In a single-vane air drive something fixed has to part the pressure side from the exhaust side. That is this piece.

It stands in a pocket shared by two housing halves. From the shaft axis the pocket runs from 10 to 23 mm, and widens from 8.6 to 11.6 mm, with 1.5 mm corners at the back. It reaches 10.5 mm above the joint plane and 16.5 below, and its walls close in by 2 degrees away from the joint both ways. In front of it turns a hub of 13.5 mm radius.

A closed rubber frame, 2 mm wide, must be carried in its middle plane, to seal against floor, roof, back wall and hub; the frame needs a backing 1.7 mm inside each of those faces. Pressure of 8 bar acts from either side in turn. It is dropped in by hand. We build 10,000 drives a year.

The pocket holds the barrier by its shape, and no screw is needed: it widens to the back, so the wall that takes the air's push also presses the piece away from the hub. The taper alone is no close stop. Its flanks slope by 6.6 degrees, and 0.1 mm of play on them lets the piece slide 0.1 / sin 6.6° = 0.87 mm towards the hub, more than the 0.3 mm between the two. Without air it is the rubber frame that keeps this gap, as it is squeezed about equally at the hub and at the back wall. Air on one flank pushes with about 0.8 x 9.5 x 27 = 205 N, which the opposite pocket wall carries. That is a light duty for injection-moulded PA6-GF30.

The outside follows the pocket with 0.1 mm of play all round, so it drops in by hand. The hub side is hollowed to a radius of 13.8 mm and clears the hub by 0.3. A groove runs right round the middle plane, 2.7 mm wide at the joint and about 3 at the ends, with its floor where the frame needs its backing. The extra width gives the squeezed rubber somewhere to go.

Both tapers start at the joint plane, so the mould parts there too. Two flutes of 1.7 mm radius in the flanks thin the cheeks beside the groove.

CAD program (CadQuery, mm):

```python
"""Barrier."""

import math
import cadquery as cq

BODY_BACK = 28  # the groove is cut from the shaft axis out to here, past the back wall
DRAFT_IN = 2
FRONT_DEPTH, REAR_DEPTH = 10.5, 16.5  # of the pocket, above and below the joint plane
CHAMBER_END = 12
POCKET_MOUTH, POCKET_BACK, POCKET_Y = 4.3, 5.8, 23  # dovetail for the barrier, half widths
MOULD_DRAFT = 0.6
HUB_R = 13.5
BARRIER_PLAY, BARRIER_HUB_R, BARRIER_GROOVE_W, BARRIER_GROOVE_H = 0.1, 13.8, 2.9, 1.7
BARRIER_FLUTE_AT, BARRIER_FLUTE_R = (5.2, 18), 1.7


def tan(degrees):
    return math.tan(math.radians(degrees))


def both_sides(x, *rest):
    return [(x, *rest), (-x, *rest)]


def turned(*points):
    """A solid of revolution about z from (radius, height) corners."""
    return cq.Workplane("XZ").polyline(points).close().revolve(360, (0, 0), (0, 1))


def barrier_pocket():
    corners = [(-POCKET_MOUTH, CHAMBER_END - 2), (POCKET_MOUTH, CHAMBER_END - 2), (POCKET_BACK, POCKET_Y), (-POCKET_BACK, POCKET_Y)]
    outline = cq.Workplane("XY").polyline(corners).close()
    return outline.val().fillet2D(1.5, outline.vertices(">Y").vals())


def barrier_loop(inset, hub_y):
    """The opening between floor, roof and the pocket's back wall, inset all round; hub_y: where it ends at the hub."""
    far, top, bottom = POCKET_Y - inset, FRONT_DEPTH - inset, inset - REAR_DEPTH
    return cq.Workplane("YZ").polyline([
        (hub_y, bottom), (far + bottom * tan(DRAFT_IN), bottom), (far, 0),
        (far - top * tan(DRAFT_IN), top), (hub_y, top),
    ]).close()


def barrier_groove():
    return barrier_loop(BARRIER_GROOVE_H, HUB_R + BARRIER_GROOVE_H)


top, bottom = FRONT_DEPTH - BARRIER_PLAY, BARRIER_PLAY - REAR_DEPTH


def waisted(r, draft):
    return turned((0, bottom), (r - bottom * tan(draft), bottom), (r, 0), (r + top * tan(draft), top), (0, top))


core = barrier_groove().extrude(BARRIER_GROOVE_W, both=True)

plan = barrier_pocket().offset2D(-BARRIER_PLAY)[0]
front = cq.Workplane("XY", obj=plan).toPending().extrude(top, taper=DRAFT_IN)
rear = cq.Workplane("XY", obj=plan).toPending().extrude(-bottom, taper=DRAFT_IN).mirror("XY")

narrow = BARRIER_GROOVE_W / 2 - 0.1
half = [(narrow + abs(z) * tan(MOULD_DRAFT), z) for z in (bottom, 0, top)]
groove = (
    cq.Workplane("XZ")
    .polyline(half + [(-x, z) for x, z in reversed(half)])
    .close()
    .extrude(-BODY_BACK)
)

barrier = (
    front.union(rear)
    .cut(waisted(BARRIER_HUB_R, MOULD_DRAFT))
    .cut(groove)
    .union(core)
)
for x, y in both_sides(*BARRIER_FLUTE_AT):  # flutes keep the cheeks thin
    barrier = barrier.cut(waisted(BARRIER_FLUTE_R, DRAFT_IN).translate((x, y, 0)))

result = barrier
```
